Under a laser cutting table each bay is an extraction zone, and this wall closes its rear side, leads hot slag into a drawer and carries half of that drawer. Take the floor under the zone's middle as datum, with x rearward. A cross tube 100 mm wide is centred at x 408, its underside at 370 mm. The wall spans from a fume duct's side at y −790 (30 to 370 mm high) to a girder's face at y 1,200 (220 to 370 mm high); a middle girder, 100 mm wide and equally high, crosses at y 0. The drawer is 580 mm wide and 115 mm high, stands 20 mm over the floor and slides along y; full, it weighs 59 kg. The next zone begins at x 408. Yearly need: 600.

One folded sheet can be wall, chute and runner, so I use 2 mm S235, laser-cut and bent, 1,990 mm long to fit between duct and girder.

- The top edge starts at x 378, under the cross tube and 1 mm below it, so slag from above cannot fall behind it.
- From there the sheet slopes to x 268 at 170 mm height, about 61° from the floor, steep enough to shed slag.
- That drip edge overhangs the drawer's side, whose outside is at x 290. The sheet then tucks back to x 294, 4 mm clear of the drawer.
- The lowest fold is a 46 mm runner at 20 mm height. It carries about 290 N, half of the full drawer, and the upright fold above it stiffens it.
- A notch passes the middle girder, with one flank against it for a weld and 1 mm of play at the other.

The part in CadQuery (millimetres):

```python
"""Rear zone wall. Parts a zone from the next, sheds slag into the drawer, and carries the drawer on its lowest fold; drawn from the floor under the zone's middle."""

import math
import cadquery as cq

FAR = (0, 1, 0)
SHEET = 2
CROSS_TOP = 520
CROSS_H = 150
CROSS_W = 100
GIRDER_YS = (-1250, 0, 1250)
FUME_W, FUME_Y, FUME_ZS = 400, -990, (30, CROSS_TOP - CROSS_H)  # the duct hangs under the cross tubes, beside the near girder
DRAWER_W = 580
DRAWER_Z = 20
DRAWER_PLAY = 4
RUNNER_W = 46
HOPPER_TOP, HOPPER_DRIP, HOPPER_TUCK, HOPPER_PLAY = 378, (268, 170), 145, 1  # from the zone's middle; the drip edge overhangs the drawer's rim
TROUGH_BEND = 3


def left_side(path, t):
    """The corners of a bent strip's other side; its metal lies left of the path."""
    points = [cq.Vector(*point) for point in path]
    ways = [(b - a).normalized() for a, b in zip(points, points[1:])]
    left = []
    for point, before, after in zip(points, ways[:1] + ways, ways + ways[-1:]):
        mitre = (before + after).normalized()
        other = point + cq.Vector(-mitre.y, mitre.x) * (t / mitre.dot(after))
        left.append((other.x, other.y))
    return left


def bend(body, corners, radius):
    """Rounds the long edges that pass through corners (x, z)."""
    return (
        body.edges("|Y")
        .filter(lambda e: any(math.dist((e.Center().x, e.Center().z), corner) < 0.01 for corner in corners))
        .fillet(radius)
    )


side, end = DRAWER_W / 2 + DRAWER_PLAY, GIRDER_YS[2] - CROSS_W / 2
top, drip = cq.Vector(HOPPER_TOP, 0, FUME_ZS[1] - HOPPER_PLAY), cq.Vector(HOPPER_DRIP[0], 0, HOPPER_DRIP[1])
down = (drip - top).normalized()

right = [(top.x, top.z), HOPPER_DRIP, (side, HOPPER_TUCK), (side, DRAWER_Z), (side - RUNNER_W, DRAWER_Z)]
left = left_side(right, SHEET)
wall = (
    cq.Workplane("XZ", origin=(0, end, 0))
    .polyline(right + left[::-1])
    .close()
    .extrude(end - FUME_Y - FUME_W / 2)
)
# the drip edge folds toward the metal's side, the two lower folds away from it
wall = bend(wall, [left[1], right[2], right[3]], TROUGH_BEND)
wall = bend(wall, [right[1], left[2], left[3]], TROUGH_BEND + SHEET)

notch = (
    cq.Workplane(cq.Plane(origin=top, xDir=down, normal=down.cross(cq.Vector(*FAR))))
    .center(0, HOPPER_PLAY / 2)  # one flank is welded to the middle girder
    .placeSketch(cq.Sketch().rect(2 * CROSS_H / -down.z, CROSS_W + HOPPER_PLAY).vertices().fillet(5))
    .extrude(SHEET)
)

result = wall.cut(notch)
```
